Inside a die cart's housing, this piece carries the electrics, 6 kg in all: a traction driver 140 × 140 mm, two servo drivers 80 × 140, a fuse block 220 × 36, a precharge unit 50 × 36, two contactors 64 × 56, a fuse holder 96 × 36, a converter 84 × 70 and a safety relay 45 × 70, each with one M5 screw above and one below, and a board 180 × 130 on six standoffs. It stands on the housing's floor plate in front of the mast's wall: 380 mm of width is free and 557 mm of height, bolt heads on the floor come within 57 mm of the wall, and a motor within 102 mm. The drivers are 60 mm deep, the cart brakes and jolts, and 20 are built yearly.

Everything has to be fitted from the front, since the wall leaves no room for a hand behind. So the devices screw into threads in the sheet itself. That asks for 5 mm of thickness, a full diameter of thread for M5, and S235 is strong enough.

One fold makes the rack: an upright 358 mm wide and 545 mm high on a 42 mm foot with two M6 screws. Set 15 mm off the wall, the foot just ends before the bolt heads, and the drivers clear the motor by 22 mm.

The three drivers, which are the heaviest, go lowest; fuses, contactors and the control devices follow in three rows above. In a 1 g jolt, 14 kg of rack and devices at half height bend the fold with about 37 N m, or 25 MPa, so it needs no brace.

The laser cuts the outline and all holes. The 20 threads are then tapped, and the six standoff holes reamed for a press fit.

The model, in build123d:

```python
"""Control rack.

The origin lies on the upright's front face, 20 mm off the wall, at the cart's middle and on top of the floor plate; x runs toward the wall, y to the left, z up.
The places in the constants are the cart's: x from its rear edge, y from its middle, z from the ground; only the board's holes are measured from the board's own middle.
"""

import math
from build123d import *

DRIVE_PLATE_Z = (340, 355)
RACK_X, RACK_Y, RACK_TOP, RACK_T, RACK_BEND, RACK_FOOT, RACK_SCREW_Y = 737, (-112, 246), 900, 5, 6, 42, (-80, 215)
DEVICES = {  # size across, up and deep; each one's middle, from the cart's middle and from the ground
    "traction driver": ((140, 140, 60), [(-35, 470)]),
    "servo driver": ((80, 140, 50), [(95, 470), (195, 470)]),
    "fuse block": ((220, 36, 40), [(100, 600)]),
    "precharge": ((50, 36, 30), [(-65, 600)]),
    "contactor": ((64, 56, 60), [(-65, 690), (195, 690)]),
    "fuse holder": ((96, 36, 40), [(60, 690)]),
    "converter": ((84, 70, 40), [(-62, 835)]),
    "safety relay": ((45, 70, 70), [(35, 835)]),
}
BOARD_AT = (154, 825)
STANDOFF_D = 4.2
BOARD_HOLES = [(u, v) for u in (-85, 0, 85) for v in (-60, 60)]
CLEAR = {3: 3.4, 4: 4.5, 5: 5.5, 6: 6.6, 8: 9, 10: 11, 12: 13.5, 16: 17.5, 20: 22}


def size(span):
    return span[1] - span[0]


def shifted(points, u, v):
    return [(a + u, b + v) for a, b in points]


def outline(*corners, mode=Mode.ADD):
    """A polygon; a third number rounds that corner."""
    face = Face(Wire.make_polygon([c[:2] for c in corners]))
    for u, v, radius in (c for c in corners if len(c) > 2):
        face = face.fillet_2d(radius, [face.vertices().sort_by_distance((u, v, 0))[0]])
    add(face, mode=mode)


def point_on(axis, along, u, v):
    return {"x": (along, u, v), "y": (u, along, v), "z": (u, v, along)}[axis]


def entries(axis, start, end, points):
    way = point_on(axis, math.copysign(1, end - start), 0, 0)
    return Locations(*[Plane(point_on(axis, start, u, v), z_dir=way).location for u, v in points])


ON_BASE = (Align.CENTER, Align.CENTER, Align.MIN)


def boss(axis, diameter, span, points=((0, 0),), mode=Mode.ADD):
    with entries(axis, *span, points):
        Cylinder(diameter / 2, abs(size(span)), align=ON_BASE, mode=mode)


def bore(axis, diameter, span, points=((0, 0),)):
    boss(axis, diameter, span, points, Mode.SUBTRACT)


def folded(path, thickness, radius):
    """The section of a sheet along its outer faces, which turn left at each corner, each bend a right angle."""
    ways = [Vector(b[0] - a[0], b[1] - a[1]).normalized() for a, b in zip(path, path[1:])]
    inward = [Vector(-w.Y, w.X) * thickness for w in ways]
    steps = [inward[0], *(a + b for a, b in zip(inward, inward[1:])), inward[-1]]
    inner = [(p[0] + s.X, p[1] + s.Y) for p, s in zip(path, steps)]
    outline(path[0], *[(*p, radius + thickness) for p in path[1:-1]], path[-1], inner[-1], *[(*p, radius) for p in inner[-2:0:-1]], inner[0])


RACK_SCREWS = [(RACK_X + RACK_T - RACK_FOOT + 13, y) for y in RACK_SCREW_Y]


def device_screws(kind):
    (_, height, _), places = DEVICES[kind]
    return [(y, z + way * (height / 2 + 8)) for y, z in places for way in (-1, 1)]


with BuildPart() as rack:
    with BuildSketch(Plane.XZ.offset(-RACK_Y[0])):
        folded([(RACK_T - RACK_FOOT, 0), (RACK_T, 0), (RACK_T, RACK_TOP - DRIVE_PLATE_Z[1])], RACK_T, RACK_BEND)
    extrude(amount=-size(RACK_Y))
    bore("z", CLEAR[6], (0, RACK_T), shifted(RACK_SCREWS, -RACK_X, 0))
    bore("x", 5, (0, RACK_T), shifted([p for kind in DEVICES for p in device_screws(kind)], 0, -DRIVE_PLATE_Z[1]))
    bore("x", STANDOFF_D, (0, RACK_T), shifted(BOARD_HOLES, BOARD_AT[0], BOARD_AT[1] - DRIVE_PLATE_Z[1]))

result = rack.part
```
